Two of these hold the battery of a mini drone down, so that it doesn't rattle or jump in a crash. The battery is a 23 x 17 mm pouch of 4.6 g and 6.5 mm thickness. With a new one there is 1.45 mm between its covered top and the ribs of the lid; with age the pouch may swell by a tenth, and must not be crushed.

The ribs are about 1 mm wide and run out from the centre to 11 mm, at 45° to the pouch's length. Loose lamp leads need a strip 4.4 mm to each side of the middle, across the pouch's whole width. That makes 400,000 a year.

The gap shrinks from 1.45 mm to 1.45 - 0.65 = 0.8 mm over the battery's life, so the pad must press lightly at first and still give way later. Soft EVA foam 2 mm thick is squeezed by 27% when new and by 60% at full swelling.

Each pad is a strip of 3.5 x 15 mm, laid across the pouch with its centre 6.3 mm from the middle. Its inner edge is then at 4.55 mm, just clear of the leads. At that place two slanting ribs bear on each strip, so the pouch is held at four points in all.

The foam is self-adhesive tape, cut on a steel-rule die with corners of 0.5 mm radius. It stays put while the lid goes on, and needs no mould.

CAD program (FreeCAD, mm):

```python
"""Cell pad."""

import FreeCAD as App
import Part
from FreeCAD import Vector

PAD_L = 15
PAD_W = 3.5
PAD_T = 2
PAD_CORNER = 0.5
along_x = PAD_W
along_y = PAD_L
thick = PAD_T

blank = Part.makeBox(along_x, along_y, thick, Vector(-along_x / 2, -along_y / 2, 0))
upright = [
    e for e in blank.Edges
    if abs(e.BoundBox.ZLength - thick) < 1e-4
    and e.BoundBox.XLength < 1e-4
    and e.BoundBox.YLength < 1e-4
]
blank = blank.makeFillet(PAD_CORNER, upright)

result = blank
Part.show(result)
```
